Design the bladed rotor of a turbomolecular pump: 27,000 rpm, clockwise from above, up to 120 °C, in chlorine and fluorides. Heights are from the shaft's top face.

- Shaft head: 56 mm across, with a 24 mm socket 11 mm deep, chamfered 1.6 mm at its mouth and vented near its floor, and six M6 threads on a 38 mm circle.
- A fixed column, 116 mm across, stands inside the rotor up to -14 mm. Screw heads on it reach -7.5 mm within 47 mm of the axis.
- Seven fixed vane rings have undersides at -80, -66, -52, -38, -17, 4 and 29 mm. They are 5, 5, 5, 8, 8, 10 and 12 mm high, with inner radii of 96, 96, 96, 82, 82, 60 and 48 mm.
- Spacers round the blades have a 259 mm bore.
- A grooved ring, 210 mm in bore, runs from -162 to -89 mm and needs a smooth skirt inside it.
- The inlet screen's frame is at 73 mm.
- Stress: 252 MPa at most; balanced on its shaft, whose nut is the lower balancing plane; 400 a year.

Centrifugal stress rules, so the rotor is one piece of 7075-T6 with no joint in the loaded metal, turned and then five-axis milled. Chlorine attacks bare aluminium, so the finished rotor is nickel-plated all over. The skirt is 6 mm thick and 208 mm across. At its mean radius of 101 mm it carries 2,810 x 285.6² = 229 MPa. Heat is the open point: 7075-T6 yields at 503 MPa when cold, but after long service at about 448 MPa at 100 °C and 186 MPa at 150 °C, so at roughly 340 MPa at 120 °C. That leaves the skirt a factor of 1.5, and it creeps: before release, a creep test at 120 °C and 229 MPa must set the rotor's permitted hours at that heat.

Eight blade rows reach 128 mm radius, or 362 m/s, and clear the spacers by 1.5 mm. The top row has 14 steep blades 23 mm high, to catch gas; the lowest four have 36 shallow ones, 6 mm high, to compress it. A top blade of even cross-section would pull 160 MPa at its root, so it thins from about 3.5 to 1.4 mm.

A 20 mm web bolts to the shaft. Its 24.03 mm spigot presses into the steel socket, and since aluminium grows more than steel, heat and speed tighten it. Six M5 threads in the web take balancing screws.

The part in build123d (millimetres):

```python
"""Rotor. Its origin is the centre of the shaft's top face. Names that end in _Z are heights over the pump's floor, where that face is at ROTOR_Z."""

from collections import namedtuple
from math import radians, sin, tan
from build123d import *

Holes = namedtuple("Holes", "circle n start")
INLET_Z = 346
SHELL_SOCKET = 2
SHOULDER_Z = INLET_Z + SHELL_SOCKET
Stage = namedtuple("Stage", "hub gap sheet vanes vane_angle vane_h blades row_h root_angle tip_angle root_t tip_t")
LOWER = Stage(94, 1.5, 1, 26, 20, 5, 36, 6, 24, 18, 2.2, 1.5)
MIDDLE = Stage(80, 1.5, 1.2, 20, 25, 8, 32, 10, 32, 24, 2.6, 1.5)
UPPER = Stage(58, 2.5, 1.5, 22, 42, 10, 26, 10, 45, 30, 2.8, 1.4)
TOP = Stage(46, 2, 1.5, 21, 52, 12, 14, 23, 55, 32, 3.6, 1.4)  # the inlet stage: its long, open blades set the pumping speed
STAGES = [LOWER] * 3 + [MIDDLE] * 2 + [UPPER, TOP]
TIP_R, BLADE_EDGE = 128, 0.5


def stage_height(stage):
    return stage.vane_h + stage.row_h + 2 * stage.gap


STAGE_Z = [SHOULDER_Z - sum(map(stage_height, STAGES[i:])) for i in range(len(STAGES))]
ROWS = [(LOWER, STAGE_Z[0] - LOWER.gap - LOWER.row_h)] + [(s, z + s.vane_h + s.gap) for s, z in zip(STAGES, STAGE_Z)]
ROTOR_Z, WEB_T, CUP_D, ROTOR_HOLES, BALANCE_M, BALANCE_HOLES = 280, 20, 64, Holes(38, 6, 0), 5, Holes(48, 6, 30)
PILOT_D = 24
PILOT_L = 10
PILOT_ROOT = 1.5
PILOT_GRIP = 0.03
SKIRT_R = 104
SKIRT_T = 6
SKIRT_Z = 118
COLUMN_D = 116
HEAD_D = 56
Thread = namedtuple("Thread", "pitch clear counterbore head key")
M = {2.5: Thread(0.45, 2.9, 5, 4.5, 2), 3: Thread(0.5, 3.4, 6, 5.5, 2.5), 4: Thread(0.7, 4.5, 8, 7, 3), 5: Thread(0.8, 5.5, 10, 8.5, 4),
     6: Thread(1, 6.6, 11, 10, 5), 8: Thread(1.25, 9, 15, 13, 6), 10: Thread(1.5, 11, 18, 16, 8), 12: Thread(1.75, 13.5, 20, 18, 10)}
TAP = {2.5: 5.5, 3: 6, 4: 9.5, 5: 11, 6: 12, 8: 18, 12: 23}  # depths of blind threads
HANG = (Align.CENTER, Align.CENTER, Align.MAX)


def section(*corners, datum=0):
    """Half section of a round piece. A corner is (r, z), or (r, z, chamfer or fillet, size)."""
    with BuildSketch(Plane.XZ, mode=Mode.PRIVATE) as sketch:
        with BuildLine():
            Polyline([(r, z - datum) for r, z, *_ in corners], close=True)
        make_face()
        for r, z, blend, size in (corner for corner in corners if len(corner) > 2):
            blend(sketch.vertices().sort_by_distance((r, z - datum))[0], size)
    return sketch.sketch


def tap_drill(m, depth, pitch=None):
    """Diameter and depth of the core hole under a blind thread."""
    pitch = pitch or M[m].pitch
    return round(m - pitch + 0.01, 1), depth + 2 * pitch


def tapped(m, depth=None, pitch=None):
    """Blind threads at the current locations."""
    depth = depth or TAP[m]
    core, reach = tap_drill(m, depth, pitch)
    Cylinder(m / 2, depth, align=HANG, mode=Mode.SUBTRACT)
    Cylinder(core / 2, reach, align=HANG, mode=Mode.SUBTRACT)


def circle_of(holes, z=0, facing=Location()):
    return [Rot(0, 0, holes.start + 360 * i / holes.n) * Pos(holes.circle / 2, 0, z) * facing for i in range(holes.n)]


def each(places, piece):
    return [place * piece for place in places]


def bell_section():
    """The rotor without its blades. The hub steps inward on top of the last row of each group."""
    tops = [z + stage.row_h for stage, z in ROWS]
    wall, neck, pilot = SKIRT_R - SKIRT_T, COLUMN_D / 2 + 1.5, (PILOT_D + PILOT_GRIP) / 2
    return section((wall, SKIRT_Z, chamfer, 0.5), (SKIRT_R, SKIRT_Z, chamfer, 0.5), (SKIRT_R, tops[0]), (LOWER.hub, tops[0]),
                   (LOWER.hub, tops[3]), (MIDDLE.hub, tops[3]), (MIDDLE.hub, tops[5]), (UPPER.hub, tops[5]), (UPPER.hub, tops[6]),
                   (TOP.hub, tops[6], fillet, 3), (TOP.hub, tops[7]),
                   (CUP_D / 2, tops[7], chamfer, 1), (CUP_D / 2, ROTOR_Z + WEB_T, fillet, 5), (0, ROTOR_Z + WEB_T),
                   (0, ROTOR_Z - PILOT_L), (pilot, ROTOR_Z - PILOT_L, chamfer, 0.5), (pilot, ROTOR_Z, fillet, PILOT_ROOT),
                   (HEAD_D / 2 + 8, ROTOR_Z, fillet, 10), (neck - 7, ROTOR_Z - 6, fillet, 6),
                   (neck, ROTOR_Z - 24, fillet, 10), (neck, tops[3] - 6, fillet, 10), (wall, tops[0] - 26, fillet, 10), datum=ROTOR_Z)


def make_blade(stage):
    """Twisted and tapered from root to tip; the upper edge leads."""
    with BuildPart(mode=Mode.PRIVATE) as blade:
        for r, angle, thick in ((stage.hub - 3, stage.root_angle, stage.root_t), (TIP_R + 1, stage.tip_angle, stage.tip_t)):
            lean, half = stage.row_h / 2 / tan(radians(angle)), thick / 2 / sin(radians(angle))
            edge = lean + half - BLADE_EDGE / tan(radians(angle))
            with BuildSketch(Plane.YZ.offset(r)):
                Polygon((lean - half, 0), (edge, 0), (edge, BLADE_EDGE), (half - lean, stage.row_h), (-edge, stage.row_h),
                        (-edge, stage.row_h - BLADE_EDGE), align=None)
        loft(ruled=True)
        Cylinder(TIP_R, 4 * stage.row_h, rotation=(0, 0, 180), mode=Mode.INTERSECT)
    return blade.part


blades = [blade for stage, z in ROWS for blade in each(circle_of(Holes(0, stage.blades, 0), z - ROTOR_Z), make_blade(stage))]
with BuildPart() as rotor:
    revolve(bell_section())
    with Locations(circle_of(ROTOR_HOLES)):
        Hole(M[6].clear / 2)
    with Locations(circle_of(BALANCE_HOLES, WEB_T)):  # upper balancing plane: vented set screws go in as needed
        tapped(BALANCE_M)
    add(blades)

result = rotor.part
```
